This part carries a drone's motor on the arm's tip and houses the motor's controller. Datum: rotor axis crossing arm axis; x outward, z up.

- Arm neck, 30 mm, from x -30 to 20, with a 32 mm shoulder inboard. The arm thickens to 40 mm at x -75.
- Lamp spigot, 30 mm, from x 34 to 50.
- M3 side screws enter neck and spigot level, at x -1 and 38.
- Motor flange, 90 mm, seated at z 44; M4 screws at x ±19, y ±21.
- Controller, 96 x 30 mm, up to 18 mm high, from x -88 to 8. It must shed heat. Its cover sits at z 44, with M3 screws at x -92 and -56, y ±21.5.
- Leads (two of 5 mm, one of 3 mm) rise from the neck's end to the controller.
- 220 N of thrust, 9 N m of torque.
- Outdoors; 300 a year.

One block of 6061-T6 does both jobs, so the controller's heat spreads into metal in the rotor's wash. It is milled from above, below, the end and the sides.

The upper body is 148 x 54 mm. Its bay is 18 mm deep, so the controller's highest part meets the cover and warms that too. The bay's side walls are 3 mm and its floor 2.5 mm; the underside, at z 23.5, clears the 40 mm arm by 3.5 mm. Bosses along the walls hold the screw threads.

Below, a jaw 37 mm wide is bored 30.1 mm and slit. Three M4 screws in a keel close it on neck and lamp. It butts on the neck's shoulder, and the side screws fix its angle.

Torque puts 9 N m / (4 x 28 mm), or 80 N, on each motor screw; their M4 threads are 11 mm deep. An opening of 18 x 24 mm at the neck's end lets the leads up.

The part in CadQuery (millimetres):

```python
"""Motor mount."""

import cadquery as cq

SLIP = 0.1  # play of a tube in a clamp or socket
PITCH = {3: 0.5, 4: 0.7, 5: 0.8, 6: 1.0, 8: 1.25}
CORE = {3: 2.5, 4: 3.3, 5: 4.2, 6: 5.0, 8: 6.8}
CLEAR = {3: 3.4, 4: 4.5, 5: 5.5, 6: 6.6, 8: 9.0}
SLIT_W = 1.5
NECK_D = 30
NECK_SCREW_X, LAMP_SCREW_X, SIDE_SCREW_HOLE = -1, 38, 3.1
MOUNT_IN, MOUNT_OUT, MOUNT_W, MOUNT_LOW, MOUNT_TOP, MOUNT_CORNER = -98, 50, 54, 23.5, 44, 5
JAW_IN, JAW_W, JAW_ROUND = -30, 37, 10
KEEL_W, KEEL_LOW, KEEL_Z, KEEL_XS = 16, -31, -25, (-20, 7, 34)
KEEL_OUT = 42
SCALLOP_XS, SCALLOP_W, SCALLOP_L, SCALLOP_DEPTH = (-12, 26), 5, 14, 1.5
BAY_IN, BAY_OUT, BAY_W, BAY_FLOOR, BAY_CORNER = -95, 36, 48, 26, 4.5
RISER_X = 27
RISER_L = 18
RISER_W = 24
BASE_SCREWS = [(x, y) for x in (-19, 19) for y in (-21, 21)]
COVER_SCREWS = [(x, y) for x in (-92, -56) for y in (-21.5, 21.5)]
BOSS_R, BASE_TAP, COVER_TAP = 5, 11, 7.5


def tapped(body, points, size, depth):
    """Blind metric threads in the top, drilled three pitches deeper."""
    for d, deep in ((size, depth), (CORE[size], depth + 3 * PITCH[size])):
        body = body.faces(">Z").workplane(origin=(0, 0, MOUNT_TOP)).pushPoints(points).hole(d, deep)
    return body


def controller_bay():
    height = MOUNT_TOP - BAY_FLOOR
    bosses = (
        cq.Workplane("XY", origin=(0, 0, BAY_FLOOR))
        .pushPoints([(x, y + (5 if y > 0 else -5)) for x, y in BASE_SCREWS + COVER_SCREWS])
        .slot2D(10 + 2 * BOSS_R, 2 * BOSS_R, 90)
        .extrude(height)
    )
    return (
        cq.Workplane("XY", origin=(0, 0, BAY_FLOOR))
        .center((BAY_IN + BAY_OUT) / 2, 0)
        .rect(BAY_OUT - BAY_IN, BAY_W)
        .extrude(height)
        .cut(bosses)
        .faces(">Z")
        .wires()
        .toPending()
        .offset2D(-BAY_CORNER)
        .offset2D(BAY_CORNER)
        .extrude(-height, combine=False)
    )


plate = (
    cq.Workplane("XY", origin=((MOUNT_IN + MOUNT_OUT) / 2, 0, MOUNT_LOW))
    .rect(MOUNT_OUT - MOUNT_IN, MOUNT_W)
    .extrude(MOUNT_TOP - MOUNT_LOW)
    .edges("|Z")
    .fillet(MOUNT_CORNER)
)

jaw_end = cq.Workplane("YZ", origin=(JAW_IN, 0, 0))
jaw = (
    cq.Workplane("YZ", origin=(JAW_IN, 0, 0))
    .center(0, (MOUNT_LOW - JAW_W / 2) / 2)
    .rect(JAW_W, MOUNT_LOW + JAW_W / 2)
    .extrude(MOUNT_OUT - JAW_IN)
    .edges("|X and <Z")
    .fillet(JAW_ROUND)
)
keel = (
    cq.Workplane("YZ", origin=(JAW_IN, 0, KEEL_LOW / 2))
    .rect(KEEL_W, -KEEL_LOW)
    .extrude(KEEL_OUT - JAW_IN)
)
bore = (
    cq.Workplane("YZ", origin=(JAW_IN, 0, 0))
    .circle((NECK_D + SLIP) / 2)
    .extrude(MOUNT_OUT - JAW_IN)
)
slit = (
    cq.Workplane("YZ", origin=(JAW_IN, 0, KEEL_LOW / 2))
    .rect(SLIT_W, -KEEL_LOW)
    .extrude(MOUNT_OUT - JAW_IN)
)
riser = (
    cq.Workplane("XY", origin=(RISER_X, 0, 0))
    .rect(RISER_L, RISER_W)
    .extrude(BAY_FLOOR)
    .edges("|Z")
    .fillet(BAY_CORNER)
)

part = plate.union(jaw).union(keel).cut(bore).cut(slit).cut(controller_bay()).cut(riser)

keel_points = [(x, KEEL_Z) for x in KEEL_XS]
part = part.cut(cq.Workplane("XZ").pushPoints(keel_points).circle(CLEAR[4] / 2).extrude(-KEEL_W))
part = part.cut(cq.Workplane("XZ").pushPoints(keel_points).circle(4 / 2).extrude(KEEL_W))

part = part.cut(
    cq.Workplane("XZ")
    .pushPoints([(NECK_SCREW_X, 0), (LAMP_SCREW_X, 0)])
    .circle(SIDE_SCREW_HOLE / 2)
    .extrude(JAW_W, both=True)
)

for side in (-1, 1):
    part = part.cut(
        cq.Workplane("XZ", origin=(0, side * JAW_W / 2, 0))
        .pushPoints([(x, 0) for x in SCALLOP_XS])
        .slot2D(SCALLOP_L, SCALLOP_W, 90)
        .extrude(SCALLOP_DEPTH, both=True)
    )

part = tapped(part, BASE_SCREWS, 4, BASE_TAP)
part = tapped(part, COVER_SCREWS, 3, COVER_TAP)

result = part
```
